Two of a small quadcopter's rotors turn clockwise seen from above, each with two separate blades that may swing aside when they strike something; 240,000 such blades are needed a year. With the datum on the blade's pivot at the top face of the motor's bell, in mm, the pivot is a metal sleeve 3.8 across, 5.25 from the rotor's axis, and a clip closes over it 2.8 above the bell, which is 18.4 across. The rotor must lift 0.8 N at about 7,500 rpm, and its neighbour's axis is only 173 away.

At 7,500 rpm the blade's own pull, not its lift, loads the root. About 0.85 g with its centre 36 from the rotor's axis gives 0.00085 x 785² x 0.036 = 19 N. The eye, 6.2 across with a 4.0 bore and 2.6 high, has about 5.7 mm² beside the hole, so it sees some 3.3 MPa. The neck just outside the eye sees more. The pull acts about 3.5 above the bell and the neck's middle lies at 1.7, so the pull bends it down with 19 x 1.8 = 34 N mm; the lift, 0.4 N some 47 further out, takes back 19. The neck is 5.8 wide and 1.6 thick at its middle, with thin edges, which gives a section modulus of about 1.4 mm³ and an area of 7 mm²: 15 / 1.4 + 19 / 7 = 13.4 MPa. PA6 yields at about 40 MPa when moist, so it carries that, and it bends in a strike where a brittle plastic would snap.

The eye turns on the sleeve with 0.1 a side and has 0.2 of end play under the clip, so the pull can straighten the blade.

The tip runs at radius 76.5, which leaves 20 to the neighbour's disc. The pitch angle falls from 22.5° near the root to 6° at the tip, because the blade meets the air faster further out. The chord is widest, 15.9 (15.1 seen from above), at radius 30 and narrows to 5.5. Thickness goes from 1.8 at the eye to 0.8.

The part in CadQuery (millimetres):

```python
"""Clockwise blade."""

from math import radians, tan
import cadquery as cq

PIVOT_R = 5.25
EYE_D = 6.2
SLEEVE_D = 3.8
SLEEVE_H = 2.8
BLADE = [(PIVOT_R, 2.5, 2.5, 1.4, 0, 1.8), (8, 2.8, 3, 1.6, 9, 1.6), (11, 3.5, 4.2, 2.3, 18, 1.4), (15, 4.4, 5.8, 3, 22.5, 1.3), (19, 5.1, 7.7, 3.3, 22.5, 1.2),
         (24, 5.5, 9.1, 3.4, 21, 1.2), (30, 5.6, 9.5, 3.5, 18.5, 1.15), (38, 5.5, 9.1, 3.6, 16, 1.1), (46, 5.3, 8.2, 3.7, 14, 1.05), (54, 5, 7, 3.8, 12, 1),
         (62, 4.5, 5.6, 3.9, 10, 0.9), (69.5, 3.9, 4, 4.1, 8, 0.85), (76.5, 3.1, 2.4, 4.3, 6, 0.8)]
BLADE_EDGE, CAMBER = 0.5, 0.04


def slope(angle):
    return tan(radians(angle))


def blade_point(station, share, lift=0):
    """A point of a blade's section: share runs from the leading to the trailing edge, lift from -1 below to 1 above."""
    r, lead, trail, height, pitch, thick = station
    y, belly = lead - share * (lead + trail), 4 * share * (1 - share)
    half = BLADE_EDGE / 2 + (thick - BLADE_EDGE) / 2 * min(belly * (1.3 - 0.6 * share), 1)
    camber = CAMBER * (lead + trail) * min(pitch / 15, 1) * (belly - 0.5)
    return cq.Vector(r - PIVOT_R, y, height + y * slope(pitch) + camber + lift * half)


def make_ccw_blade():
    sections = []
    for station in BLADE:
        top, under = (cq.Edge.makeSpline([blade_point(station, k / 6, lift) for k in range(7)], parameters=list(range(7))) for lift in (1, -1))
        sections.append(cq.Wire.assembleEdges([
            top,
            cq.Edge.makeLine(top.endPoint(), under.endPoint()),
            under,
            cq.Edge.makeLine(under.startPoint(), top.startPoint()),
        ]))
    eye = cq.Workplane("XY", origin=(0, 0, 0.1)).circle(EYE_D / 2).extrude(SLEEVE_H - 0.2)
    bore = cq.Workplane("XY").circle((SLEEVE_D + 0.2) / 2).extrude(SLEEVE_H)
    mouth_r = (SLEEVE_D + 0.1) / 2
    mouth = cq.Workplane(obj=cq.Solid.makeCone(mouth_r + 0.4 * slope(35), mouth_r, 0.4))
    return (
        cq.Workplane(obj=cq.Solid.makeLoft(sections))
        .faces(">X").edges().filter(lambda e: e.Length() < 2 * BLADE_EDGE).fillet(1)
        .union(eye)
        .cut(bore)
        .cut(mouth)
    )


result = make_ccw_blade().mirror("XZ")
```
